An optical encoder behind a servo motor needs one part that seats its LED, carries its board and keeps dust off a 30 mm glass disc. From the face it stands on, the disc turns between 7.5 and 8.5 mm up on an 11 mm hub, whose 17 mm flange, 2 mm thick, lies under it, and the 47.6 mm board lies at 10.5 mm, with three 2.2 mm tapping screws at radius 20.5 (30°, 150°, 270°, seen from the motor) and two 2.1 mm holes at radius 21 (60°, 210°) that must let it shift 0.3 mm each way. The TO-46 LED, 4.2 mm high with a 5.4 mm flange, shines at radius 12.5, 90°, and its legs rise at radius 18.5, 2.54 mm apart; below, past a 0.5 mm plate, are a 16 mm centring hole, 1.5 mm deep to a bearing, three M2.5 threads at radius 18.7 from 0° and a 2.2 mm hole, 1.3 mm deep, at the same radius, 150°, in a room 49 mm across.

So many seats in one small part call for moulding, and glass-filled PBT keeps them in place when the motor is warm. The part is a cup with a 1.5 mm floor, whose closed wall keeps dust from the disc.

A 15.9 mm pilot and a 2 mm peg under the floor fix its centre and angle. The pilot's 13 mm bore clears the hub by 1 mm below its flange; the flange does not pass it, so the hub goes in after the cup. The LED's flange rests on a ledge 2.8 mm up, so its lens ends at 7.0 mm, 0.5 mm below the disc. A well and a channel lead its legs outward under the disc, and a rib between them holds them in line with their socket.

Posts for the board stand against the wall, about 3 mm clear of the disc, with 1.8 mm holes for the tapping screws. Two 1.5 mm dowels in the board's 2.1 mm holes give the 0.3 mm of adjustment.

The model, in CadQuery:

```python
"""Encoder bracket. A cup that keeps dust off the disc, seats the LED and carries the board."""

import math
import cadquery as cq

EDGE = 0.3
LONG_DRAFT = 0.5
MOULD_DRAFT = 1
M25_CLEAR = 2.9
CARRIER_D = 47.6
CARRIER_WALL = 1.5
CARRIER_H = 10.5
CARRIER_SCREW_R = 18.7
CLOCK_ANGLE = 150
CLOCK_D = 2
PILOT_D = 15.9
PILOT_BORE = 13
PILOT_L = 1.6
POST_R, POST_ANGLES, POST_D, POST_HOLE, POST_DEPTH = 20.5, (30, 150, 270), 5, 1.8, 7.6
DOWEL_R = 21
DOWEL_ANGLES = (60, 210)
DOWEL_D = 1.5
DOWEL_BOSS_D = 2.6
TRACK_R, LED_LEG_R = 12.5, 18.5
LED_FLANGE_D = 5.4
LED_TAB = 1
LED_TAB_ANGLE = 45
LED_SEAT_D, LED_SEAT_H, LED_LEDGE, LED_WELL_D, LED_FLOOR, LED_PLAY, LED_SLOT = 8, 4, 2.8, 4.2, 1.1, 0.3, 3.4
LED_BEND = 0.7
LED_RIB_W = 1.7
LED_RIB_H = 7
BOARD_T = 1.2


def polar(r, angle):
    return r * math.cos(math.radians(angle)), r * math.sin(math.radians(angle))


def ring_of(r, count, first=0):
    return [polar(r, first + 360 / count * k) for k in range(count)]


def slope(length, angle):
    return length * math.tan(math.radians(angle))


CARRIER_SCREWS = ring_of(CARRIER_SCREW_R, 3)
POSTS = [polar(POST_R, a) for a in POST_ANGLES]
DOWELS = [polar(DOWEL_R, a) for a in DOWEL_ANGLES]
CLOCK_PEG = polar(CARRIER_SCREW_R, CLOCK_ANGLE)


def from_behind(places):
    """Boards and the encoder bracket face the rear, so their y runs the other way."""
    return [(x, -y) for x, y in places]


rise = CARRIER_H - CARRIER_WALL
room_r = CARRIER_D / 2 - slope(CARRIER_H, MOULD_DRAFT) - CARRIER_WALL


def boss_outline(z, r, d, grow=0):
    """A round boss at r on the x axis, joined to the wall, with its outline grown all round."""
    half = d / 2 + grow
    back = EDGE / 2 + grow
    near, far = r - back, room_r + back
    y = math.sqrt(half**2 - back**2)
    return (
        cq.Workplane(origin=(0, 0, z))
        .moveTo(far, -half)
        .lineTo(near, -half)
        .lineTo(near, -y)
        .threePointArc((r - half, 0), (near, y))
        .lineTo(near, half)
        .lineTo(far, half)
        .close()
        .val()
    )


room = (
    cq.Workplane(origin=(0, 0, CARRIER_H))
    .circle(room_r)
    .extrude(-rise, taper=MOULD_DRAFT)
    .faces("<Z")
    .edges()
    .fillet(CARRIER_WALL / 3)
)
bracket = cq.Workplane().circle(CARRIER_D / 2).extrude(CARRIER_H, taper=MOULD_DRAFT).cut(room)

for r, angles, d in ((POST_R, POST_ANGLES, POST_D), (DOWEL_R, DOWEL_ANGLES, DOWEL_BOSS_D)):
    boss = cq.Workplane(
        obj=cq.Solid.makeLoft(
            [boss_outline(CARRIER_WALL, r, d, slope(rise, MOULD_DRAFT)), boss_outline(CARRIER_H, r, d)]
        )
    )
    for a in angles:
        bracket = bracket.union(boss.rotate((0, 0, 0), (0, 0, 1), -a))

bracket = bracket.cut(
    cq.Workplane(origin=(0, 0, CARRIER_H))
    .pushPoints(from_behind(POSTS))
    .circle(POST_HOLE / 2)
    .extrude(-POST_DEPTH, taper=LONG_DRAFT)
)
bracket = bracket.union(
    cq.Workplane(origin=(0, 0, CARRIER_H)).pushPoints(from_behind(DOWELS)).circle(DOWEL_D / 2).extrude(BOARD_T)
)
bracket = bracket.union(
    cq.Workplane(origin=(0, -TRACK_R, CARRIER_WALL)).circle(LED_SEAT_D / 2).extrude(LED_SEAT_H - CARRIER_WALL)
)

# the LED's flange lies on a ledge, and its tab in a notch
flange = cq.Workplane(origin=(0, -TRACK_R, LED_LEDGE)).circle((LED_FLANGE_D + LED_PLAY) / 2).extrude(LED_SEAT_H)
tab = (
    cq.Workplane(origin=(0, -TRACK_R, LED_LEDGE))
    .transformed(rotate=(0, 0, LED_TAB_ANGLE))
    .rect(LED_SEAT_D, LED_TAB + LED_PLAY, centered=(False, True))
    .extrude(LED_SEAT_H)
)
bracket = bracket.cut(flange).cut(tab)

# its legs leave through a well and a channel below
channel_l = LED_LEG_R - TRACK_R + LED_BEND
well = cq.Workplane(origin=(0, -TRACK_R, LED_FLOOR)).circle(LED_WELL_D / 2).extrude(LED_SEAT_H)
channel = (
    cq.Workplane(origin=(0, -TRACK_R - channel_l / 2, LED_FLOOR)).rect(LED_SLOT, channel_l).extrude(LED_SEAT_H)
)
bracket = bracket.cut(well).cut(channel)

# a rib between the legs holds them under their socket
rib_l = room_r + EDGE - LED_LEG_R + LED_BEND
rib_grow = 2 * slope(LED_RIB_H - LED_FLOOR, MOULD_DRAFT)
bracket = bracket.union(
    cq.Workplane(origin=(0, LED_BEND - LED_LEG_R - rib_l / 2, LED_FLOOR))
    .rect(LED_RIB_W + rib_grow, rib_l + rib_grow)
    .extrude(LED_RIB_H - LED_FLOOR, taper=MOULD_DRAFT)
)

bracket = (
    bracket.union(cq.Workplane().circle(PILOT_D / 2).extrude(-PILOT_L))
    .union(cq.Workplane().pushPoints(from_behind([CLOCK_PEG])).circle(CLOCK_D / 2).extrude(-PILOT_L))
    .faces("<Z")
    .edges()
    .chamfer(EDGE)
)
bracket = bracket.cut(cq.Workplane().circle(PILOT_BORE / 2).extrude(CARRIER_H, both=True))
bracket = bracket.cut(
    cq.Workplane().pushPoints(from_behind(CARRIER_SCREWS)).circle(M25_CLEAR / 2).extrude(CARRIER_WALL)
)

result = bracket
```
